Separates a drone's battery bay from the flight board above it. Datum: floor z = 0, x = 0 midway between the rotors, +x to the tail; mm.

- Battery: 24.0 wide, top at z 26.8, slides in from x 43; its nose stops at x −21.0. Other guides lead its sides behind x 30.
- Lower shell: floor at z 16.4 as far back as x 5; two bosses for 1.7 mm screws end at (−24.8, ±11.1), z 27.1.
- Upper shell: behind x 27 it comes down to z 27.7 at the sides, and leaves y ±11.6 free above that.
- Flight board: underside at z 35; holes for 1.4 mm screws at (−33.2, ±9.4) and (22.3, ±10.9).
- A button above (−13.6, 0) presses the board with 1.6 N.
- A six-way pin header, body 15.2 x 2.5 x 2.5, hangs under the board. Its front face is at x −22.4, its middle at z 21.1. Its pins reach x −16.6, and its tails rise to the board at x −26.4. It comes down with the board and must be held against both push and pull of the battery.
- Quantity: 200,000 a year.

The battery's plugging force would otherwise go into the header's solder joints. Here each end of the header drops into a groove 2.64 mm wide, between two walls that overlap it by 0.6 mm. These walls take push and pull. The front ones also stop the battery's nose.

One ABS moulding does the rest. Its roof lies at z 27.1, 0.3 mm above the battery, and its side walls at y ±12.3 leave 0.3 mm a side. Both open downward, so the mould needs no slides. The slot in the roof widens upward and leads the header in.

Four posts rise to z 35 and take the board's screws. Two thin rests at (−12, ±4.5) stand close to the button's line and stop the board from bending under the press.

Two screws fix the partition to the shell's bosses, and feet between x −2 and 3 carry it on the floor further back.

CAD program (build123d, mm):

```python
"""Bay partition."""

import math
from collections import namedtuple
from build123d import *

WALL = 1.1  # the lower shell's floor
THIN = 1.0  # the partition's roof
DRAFT, RIB_DRAFT, BOSS_DRAFT = 1.0, 0.6, 0.8
Screw = namedtuple("Screw", "d length head head_high pilot clear seat boss")
BODY_SCREW = Screw(1.7, 5, 3.2, 1.4, 1.3, 2.0, 3.6, 4.0)  # thread-forming screws, which lock themselves in their pilots
SMALL_SCREW = Screw(1.4, 4, 2.7, 1.15, 1.1, 1.7, 3.0, 3.2)
BELLY_Z = 15.3
CASE_X = (-21.0, 43.1)
CASE_W = 24.0
PITCH, CONTACTS = 2.54, 6  # standard pin header
CHARGER_Z = 19.0
CHARGER_T = 0.8
CONTACT_Z = CHARGER_Z + CHARGER_T + PITCH / 2
BAY_X, BAY_ROOF_Z, BAY_PLAY = (-35.5, 24.6), 27.1, 0.3
BAY_END, BAY_MOUTH_X, BAY_TAIL_W = CASE_X[0] - 0.1, CASE_X[1] - 0.4, 21.0  # the pack's stop, the roof's rear end and its width there
GUIDE_X = 30.0
GUIDE_Z = 21.5
BAY_SCREW = (-24.8, 11.1)
HEADER_X = BAY_END - 1.3
HEADER_TAIL = 4.0
HEADER_LIP = 0.7
FLIGHT_Z = 35.0
FLIGHT_SCREWS = [(x, side * y) for x, y in ((-33.2, 9.4), (22.3, 10.9)) for side in (-1, 1)]
FLIGHT_RESTS = [(-12.0, -4.5), (-12.0, 4.5)]
SIDES = (-1, 1)
CUT, KEEP = Mode.SUBTRACT, Mode.INTERSECT
SIDE_VIEW = Plane((0, 0, 0), (1, 0, 0), (0, -1, 0))  # sketches in x and z
ON_FLOOR = (Align.CENTER, Align.CENTER, Align.MIN)


def slope(degrees):
    return math.tan(math.radians(degrees))


def rect(x0, x1, y0, y1, r=0):
    return [(x0, y0, r), (x1, y0, r), (x1, y1, r), (x0, y1, r)]


def flip(corners, side):
    return [(c[0], side * c[1], *c[2:]) for c in corners]


def both(half):
    """A half outline and its mirror image across the first axis."""
    return half + [c for c in flip(half, -1)[::-1] if c[1]]


def pairs(*places):
    return [(p[0], side * p[1]) for p in places for side in SIDES]


def outline(corners, inset=0.0):
    """Sketch through corners (x, y, radius), moved inward by inset."""
    points = [Vector(*c[:2]) for c in corners]
    radii = [c[2] if len(c) > 2 else 0 for c in corners]
    if sum(a.cross(b).Z for a, b in zip(points, points[1:] + points[:1])) < 0:
        points, radii = points[::-1], radii[::-1]
    moved = []
    for before, point, after, r in zip(points[-1:] + points[:-1], points, points[1:] + points[:1], radii):
        a, b = (point - before).normalized(), (after - point).normalized()
        inward = Vector(-a.Y - b.Y, a.X + b.X) / (1 + a.dot(b))
        moved.append((point + inward * inset, r and max(r - math.copysign(1, a.cross(b).Z) * inset, 0.2)))
    with BuildSketch() as shape:
        Polygon(*[(p.X, p.Y) for p, _ in moved], align=None)
        for point, r in moved:
            if r:
                fillet(shape.vertices().sort_by_distance(point)[0], r)
    return shape.face()


def stack(levels, on=Plane.XY, mode=Mode.ADD):
    """Straight loft through levels (height, corners, inset)."""
    loft([on.offset(z) * outline(corners, inset) for z, corners, inset in levels], ruled=True, mode=mode)


def pad(corners, root, tip, draft=DRAFT, inset=0.0, on=Plane.XY, mode=Mode.ADD):
    """A pad, rib or pocket: full size at its root or mouth, leaning in toward its tip."""
    if draft:
        stack([(root, corners, inset), (tip, corners, inset + abs(tip - root) * slope(draft))], on, mode)
    else:
        extrude(on.offset(root) * outline(corners, inset), tip - root, dir=on.z_dir, mode=mode)


def boss(places, d, root, tip, draft=BOSS_DRAFT, on=Plane.XY, mode=Mode.ADD):
    """Round bosses: d at the root, leaning in toward the tip."""
    high = abs(tip - root)
    ends = (d / 2, d / 2 - high * slope(draft))[::1 if tip > root else -1]
    with Locations(*[on.location * Pos(*p[:2], min(root, tip)) for p in places]):
        if draft:
            Cone(*ends, high, align=ON_FLOOR, mode=mode)
        else:
            Cylinder(d / 2, high, align=ON_FLOOR, mode=mode)


def bore(places, d, mouth, floor, draft=0.0, on=Plane.XY):
    boss(places, d, mouth, floor, draft, on, CUT)


def pilot(places, screw, mouth, floor, on=Plane.XY):
    """A cored hole in which the screw forms its own thread."""
    bore(places, screw.pilot + 0.05, mouth, floor, BOSS_DRAFT, on)


def profile(corners, reach=40.0, inset=0.0, mode=KEEP):
    """An outline in x and z, run across the piece."""
    pad(corners, -reach, reach, 0, inset, SIDE_VIEW, mode)


def roof_lead_in(mode):
    profile([(BAY_MOUTH_X - 2, BAY_ROOF_Z), (BAY_MOUTH_X + 1, BAY_ROOF_Z), (BAY_MOUTH_X + 1, BAY_ROOF_Z + 0.6)], mode=mode)


floor, half, top, root = BELLY_Z + WALL, CASE_W / 2 + BAY_PLAY, BAY_ROOF_Z + THIN, BAY_ROOF_Z
grip, front, back = CONTACTS * PITCH / 2 + 0.08, HEADER_X + 0.05, HEADER_X - PITCH - 0.05
lip, outer = grip - HEADER_LIP, half + 1.3
with BuildPart() as bay:
    pad(both([(BAY_X[0], outer + 0.05, 1), (BAY_X[1], outer + 0.05), (BAY_X[1], BAY_TAIL_W / 2, 1), (BAY_MOUTH_X, BAY_TAIL_W / 2, 1)]), root, top)
    pad(rect(BAY_MOUTH_X - 3, BAY_MOUTH_X - 0.02, 0.02 - BAY_TAIL_W / 2, BAY_TAIL_W / 2 - 0.02, 1), top, top + 0.5)
    roof_lead_in(CUT)
    for side in SIDES:
        flare = GUIDE_X - 3
        pad(flip([(front, half), (flare, half), (GUIDE_X - 0.6, half + 0.4), (GUIDE_X - 0.6, outer + 0.4), (flare, outer), (front, outer)], side), root, GUIDE_Z, RIB_DRAFT)
        pad(flip(rect(-2, 3, half, outer), side), root, floor, RIB_DRAFT)  # foot
        pad(flip([(front, lip), (BAY_END, lip), (BAY_END, half), (BAY_END + 2.5, half), (BAY_END + 2.5, outer), (front, outer)], side), root, floor, RIB_DRAFT)  # stops the pack
        # With that wall it forms a groove, which holds the header's end against both the push and the pull of the pack.
        pad(flip([(front + 0.5, grip), (back, grip), (back, lip), (back - 1.25, lip), (back - 1.25, grip + 1.2), (front + 0.5, grip + 1.2)], side), root, CONTACT_Z - PITCH / 2 - 0.5, RIB_DRAFT)
    boss(FLIGHT_SCREWS, SMALL_SCREW.boss + 0.3, top - 0.1, FLIGHT_Z)
    boss(FLIGHT_RESTS, 1.7, top - 0.1, FLIGHT_Z)
    pilot(FLIGHT_SCREWS, SMALL_SCREW, FLIGHT_Z, FLIGHT_Z - 6)
    bore(pairs(BAY_SCREW), BODY_SCREW.clear, root - 1, top + 1)
    pad(rect(back, front, -grip, grip), root, top + 0.1, -25, mode=CUT)  # the header comes down into its grooves with the flight board
    for window in (rect(HEADER_X - HEADER_TAIL - 1.5, -14.5, -lip, lip, 1), rect(-9.5, 3.5, -9.5, 9.5, 2), rect(6, 19.5, -9.5, 9.5, 2), rect(25.5, BAY_MOUTH_X - 4, -7.5, 7.5, 2)):
        pad(window, root, top + 0.1, -DRAFT, mode=CUT)

result = bay.part
```
